- Main body of a small indoor robot; everything else is fixed to it. 200 a year.
- Datum: centre of the robot at ground level; x right, y forward, z up.
- Four wheel drives bolt to outer side faces at x = ±107.5. Axles at y = ±112, z = 77.5; a 42 mm gearbox passes inward at each, with four M4 screws on 54 (along y) x 32.
- Each drive puts up to 5.4 N m of tilting moment into its side.
- Cross members between the sides: one M4 screw per end at y = ±98, z = 162.5.
- End covers: M4 threads at x = ±99.5, z = 101.5, facing fore and aft at y = ±178, and one below at x = 0, y = ±152, z = 57, on a face rising 25° outward. The covers are 1.5 mm sheet and close over the ends of the sides; their outer line runs through (y, z) = (143.1, 51.5), (161.3, 60), (179.5, 77), (179.5, 126), (146.1, 172) and (88.5, 172), and the same at the rear.
- A 70 x 112 mm battery, centred, leaves downward; a hand needs 48 x 40 mm beside it at (45, -65). A hatch closes both from below, on M3 threads at (-42, -50), (-42, 50), (42, 50) and (76, -70).
- M3 fixings: tray posts on 186 x 144, two circuit boards on 48 x 76 around (±70, 0), four studs on 24 x 138 for the battery's strap. A 40 mm fan at (-69, -66), on M3 studs 32 x 32, blows down.
- Underside at z = 48. Dry rooms.

Four axles must stay related, so floor and both sides come from one 2 mm 5052 blank, laser-cut and bent, then powder-coated. Separate sides would need a jig to line up the axle holes.

The gearbox holes are 43 mm, 0.5 clear all round, so the drive locates by its screws. Those sit 32 mm apart in height, so 5.4 N m pulls each of the two on one side with 5.4 / (2 x 0.032) = 84 N, which pressed-in M4 nuts can take.

The cover threads need faces across the ends. Tabs 20 mm high turn in from the sides, and the floor's ends bend up 25° as ramps. The bend between floor and sides stops at y = ±129, and the ramps stay 4 mm clear of the sides, so each can bend freely. The 5.4 mm nut holes in the tabs end only 1.3 mm from the start of the bend, where 2 mm sheet wants about 4, so if lasered to size they would be pulled oval and grip the nuts badly. They are therefore lasered at 3 mm, and drilled and reamed to 5.4 once the tabs are bent, before the nuts go in; that also cuts away any pull on the small holes. The model shows the finished tub, with 5.4 mm holes, so the laser's file for the blank must have these four at 3.

The battery opening is 73 x 115, 1.5 mm clear all round, and runs into the hand bay. Seven slots 3.5 mm wide let the fan's air out and keep fingers from the blades.

The part in build123d (millimetres):

```python
"""Tub. Floor and side walls in one blank, with ramps and tabs for the end covers."""

from math import cos, radians, sin, tan
from build123d import *

WHEELBASE = 224
TYRE_D = 155
AXLE_Y, AXLE_Z = WHEELBASE / 2, TYRE_D / 2
GEARBOX_D = 42
CARRIER_SCREWS = (54, 32)
BODY_W, DECK_Z, END_Y, KNEE_Z, CHIN_Z, LIP_Z = 215, 172, 179.5, 126, 77, 60
SLOPE, CHIN = 36, 43  # from upright, from level
RAMP, LIP_L, FLOOR_Z = 25, 20, 48
THIN, THICK = 1.5, 2  # each sheet is bent to an inner radius of its thickness
GAP = 0.5  # between bent pieces: 0.3 for the brake and two coats of powder
HALF = BODY_W / 2
BROW_Y = END_Y - (DECK_Z - KNEE_Z) * tan(radians(SLOPE))
LIP_Y = END_Y - (CHIN_Z - LIP_Z) / tan(radians(CHIN))
SEAM_Y = 88.5
UNDER_Z = DECK_Z - THIN
BEAM_Y = 98
SIDE_SCREW_Z = 162.5
FACE_Z = 101.5
FACE_SCREW_X = 99.5
TAB_H, TAB_L, FOLD_Y, RELIEF = 20, 15, 129, 2
FAN_SCREWS = (32, 32)
FAN_AT = (-69, -66)
OUTLET_W, OUTLET_PITCH, OUTLET_L = 3.5, 5.5, (20, 30, 36, 38, 36, 30, 20)  # slots in the floor under that fan
LID_FLANGE_Y = 81.5
CLEAR = {2.5: 2.9, 3: 3.4, 4: 4.5, 5: 5.5, 6: 6.6}
CLINCH_HOLE = {3: 4.2, 4: 5.4}
BATTERY = (70, 112, 40)
HATCH_PLAY = 1.5
HATCH_SCREWS = [(-42, -50), (-42, 50), (42, 50), (76, -70)]
BAY_AT = (45, -65)
BAY = (48, 40)
STUD_AT = (24, 138)
TRAY_POSTS = (186, 144)
BOARD_MARGIN = 4
DRIVER_SIZE, DRIVER_X = (56, 84), 70
SIDES = (-1, 1)


def polar(r, angle):
    return r * cos(radians(angle)), r * sin(radians(angle))


def corners(size, at=(0, 0)):
    return [(at[0] + a * size[0] / 2, at[1] + b * size[1] / 2) for a in SIDES for b in SIDES]


def board_holes(size, at=(0, 0)):
    return corners([s - 2 * BOARD_MARGIN for s in size], at)


def beside(points, distance):
    """The open polyline that runs at this distance to the left of another."""
    p = [Vector(*q) for q in points]
    normals = [Vector(a.Y - b.Y, b.X - a.X).normalized() for a, b in zip(p, p[1:])]
    moved = [q + (a + b) * (distance / (1 + a.dot(b))) for q, a, b in zip(p, normals[:1] + normals, normals + normals[-1:])]
    return [(q.X, q.Y) for q in moved]


def bent_section(points, t):
    """Section of a sheet that lies to the left of a polyline, with its bends."""
    other = beside(points, t)
    with BuildSketch() as section:
        Polygon(*other, *points[::-1], align=None)
        for k in range(1, len(points) - 1):
            a, b, c = (Vector(*q) for q in points[k - 1:k + 2])
            outer, inner = (points[k], other[k]) if (b - a).cross(c - b).Z > 0 else (other[k], points[k])
            fillet(section.vertices().sort_by_distance((*outer, 0))[0], 2 * t)
            fillet(section.vertices().sort_by_distance((*inner, 0))[0], t)
    return section.sketch


NOSE = [(LIP_Y - polar(LIP_L, RAMP)[0], LIP_Z - polar(LIP_L, RAMP)[1]), (LIP_Y, LIP_Z), (END_Y, CHIN_Z), (END_Y, KNEE_Z), (BROW_Y, DECK_Z), (SEAM_Y, DECK_Z)]
LIP_PLANE = Plane((0, (NOSE[0][0] + LIP_Y) / 2, (NOSE[0][1] + LIP_Z) / 2), x_dir=(1, 0, 0), z_dir=(0, *polar(1, RAMP - 90)))
FACE_PLANE = Plane((0, END_Y, FACE_Z), x_dir=(-1, 0, 0), z_dir=(0, 1, 0))
DRIVER_STANDOFFS = [p for s in SIDES for p in board_holes(DRIVER_SIZE, (s * DRIVER_X, 0))]
FAN_STUDS = corners(FAN_SCREWS, FAN_AT)


def hatch_outline(over_pack, over_bay, radius):
    with BuildSketch() as outline:
        Rectangle(*over_pack)
        with Locations(BAY_AT):
            Rectangle(*over_bay)
        fillet(outline.vertices(), radius)
    return outline.sketch


lip_end, lip_corner = beside(NOSE, THIN)[:2]
ramp_y = lip_corner[0] - (lip_corner[1] - FLOOR_Z) / tan(radians(RAMP))
ramp_end = (lip_corner[0] - polar(RELIEF, RAMP)[0], lip_corner[1] - polar(RELIEF, RAMP)[1])
sill_z, tab_y = FLOOR_Z + 2 * THICK + 1, END_Y - THIN
edge = beside(NOSE, THIN + GAP)
sill_end = (edge[1][0] - (edge[1][1] - sill_z) / tan(radians(RAMP)), sill_z)
outline = [sill_end, *edge[1:5], (LID_FLANGE_Y + 1, edge[4][1]), (LID_FLANGE_Y + 1, UNDER_Z - 1)]
with BuildPart() as tub:
    with BuildSketch(Plane.XZ):
        add(bent_section([(-HALF, sill_z), (-HALF, FLOOR_Z), (HALF, FLOOR_Z), (HALF, sill_z)], THICK))
    extrude(amount=FOLD_Y, both=True)
    with BuildSketch(Plane.YZ.offset(-HALF), Plane.YZ.offset(HALF - THICK)):
        Polygon(*outline, *[(-y, z) for y, z in outline[::-1]], align=None)
        with Locations(*[(s * tab_y, FACE_Z) for s in SIDES]):
            Rectangle(2 * (2 * THICK + 1), TAB_H + 2 * RELIEF, mode=Mode.SUBTRACT)
        with Locations(*[(s * AXLE_Y, AXLE_Z) for s in SIDES]):
            Circle(GEARBOX_D / 2 + GAP, mode=Mode.SUBTRACT)
            with Locations(*corners(CARRIER_SCREWS)):
                Circle(CLINCH_HOLE[4] / 2, mode=Mode.SUBTRACT)
        with Locations(*[(s * BEAM_Y, SIDE_SCREW_Z) for s in SIDES]):
            Circle(CLEAR[4] / 2, mode=Mode.SUBTRACT)
    extrude(amount=THICK, dir=(1, 0, 0))
    with BuildSketch(Plane.YZ):
        add(bent_section([(FOLD_Y - 1, FLOOR_Z), (ramp_y, FLOOR_Z), ramp_end], THICK))
        mirror(about=Plane.YZ)
    extrude(amount=HALF - 2 * THICK - RELIEF, both=True, dir=(1, 0, 0))
    with BuildSketch(Plane.XY.offset(FACE_Z)):
        add(bent_section([(HALF, tab_y - 3 * THICK), (HALF, tab_y), (HALF - TAB_L, tab_y)], THICK))
        mirror(about=Plane.YZ)
        mirror(about=Plane.XZ)
    extrude(amount=TAB_H / 2, both=True, dir=(0, 0, 1))
    with Locations(*[Rot(Z=a) * (FACE_PLANE.location * Pos(s * FACE_SCREW_X, 0, -THIN)) for a in (0, 180) for s in SIDES],
                   *[Rot(Z=a) * LIP_PLANE.offset(-THIN).location for a in (0, 180)]):
        Hole(CLINCH_HOLE[4] / 2, THICK + 0.1)  # finished size; those in the tabs are lasered at 3 and reamed after bending
    with BuildSketch(Plane.XY.offset(FLOOR_Z)):
        add(hatch_outline([size + 2 * HATCH_PLAY for size in BATTERY[:2]], BAY, 4))  # the pack comes out here
        with Locations(*DRIVER_STANDOFFS, *HATCH_SCREWS):
            Circle(CLINCH_HOLE[3] / 2)
        with Locations(*corners(TRAY_POSTS)):
            Circle(CLEAR[3] / 2)
        with Locations(*corners(STUD_AT), *FAN_STUDS):
            Circle(1.5)
        for k, length in enumerate(OUTLET_L, -(len(OUTLET_L) // 2)):
            with Locations((FAN_AT[0], FAN_AT[1] + k * OUTLET_PITCH)):
                SlotOverall(length, OUTLET_W)
    extrude(amount=THICK, mode=Mode.SUBTRACT)

result = tub.part
```
